- Links a hydraulic cylinder's rod to the arm section that it lifts.
- The arm has two plates, each 10 mm thick with a 30 mm bore, 64 mm apart.
- The rod's eye is 62 mm wide. It runs on two dry bushes, 30 mm bore and 25 mm long, one at each end of the eye.
- Peak force: 56 kN, in slow swinging motion.
- The pin goes in from one side. There a 4 mm thick flag is screwed to the plate and stops it turning. The flag's opening is 40.4 mm round, with two flats 32.4 mm apart.
- At the other side a standard 30 × 1.5 mm shaft circlip (DIN 471) keeps it in.
- 20 a year.

With the bushes at the ends of the eye, half the force acts only 18.5 mm from the middle of each plate. Bending is 28 kN × 18.5 mm = 0.52 kNm, or 197 MPa in a 30 mm pin. That calls for 42CrMo4. Dry bushes want a hard, smooth partner, so the pin is hardened, ground and chromed.

It is finished to 29.92 mm. The head is 40 mm across and 5 mm thick, with two flats milled 32 mm apart to suit the flag. A relief 2 mm long and 0.3 mm deep under the head lets the grinding wheel run out.

The plates measure 84 mm over their outer faces. The circlip's groove, 28.6 mm in diameter and 1.6 mm wide, starts 0.8 mm beyond that, so the ring fits even when paint and welding add a little. The pin ends 6 mm outside the plate.

The model, in CadQuery:

```python
"""Elbow rod pin."""

import cadquery as cq

PIN_PLAY = 0.08  # off the pin
CIRCLIPS = {30: (28.6, 1.5), 25: (23.9, 1.2), 20: (19, 1.2)}  # DIN 471: groove, thickness
PIN_HEAD_T, PIN_HEAD_OVER, PIN_FLATS_OVER, PIN_TAIL = 5, 10, 2, 6
ROOT_T, ROOT_GAP = 10, 64
ROOT_SPAN = ROOT_GAP + 2 * ROOT_T
GROOVE_PLAY, PIN_FLOAT = 0.1, 0.8
RELIEF_L, RELIEF_DEEP = 2, 0.3  # for the grinding wheel
CHAMFER = 1


def headed_pin(d, span):
    r, head, (groove, clip) = (d - PIN_PLAY) / 2, (d + PIN_HEAD_OVER) / 2, CIRCLIPS[d]
    z1, end = -span - PIN_FLOAT, -span - PIN_TAIL
    z0 = z1 - clip - GROOVE_PLAY
    pin = (
        cq.Workplane("XZ")
        .polyline([
            (0, PIN_HEAD_T), (0, end),
            (r - CHAMFER, end), (r, end + CHAMFER),
            (r, z0), (groove / 2, z0), (groove / 2, z1), (r, z1),
            (r, -RELIEF_L), (r - RELIEF_DEEP, -RELIEF_L), (r - RELIEF_DEEP, 0),
            (head, 0), (head, PIN_HEAD_T - CHAMFER), (head - CHAMFER, PIN_HEAD_T),
        ])
        .close()
        .revolve(360, (0, 0), (0, 1))
    )
    # two flats on the head, clear of the shank
    return pin.intersect(cq.Workplane("XY").box(2 * d, d + PIN_FLATS_OVER, 4 * span))


result = headed_pin(30, ROOT_SPAN)
```
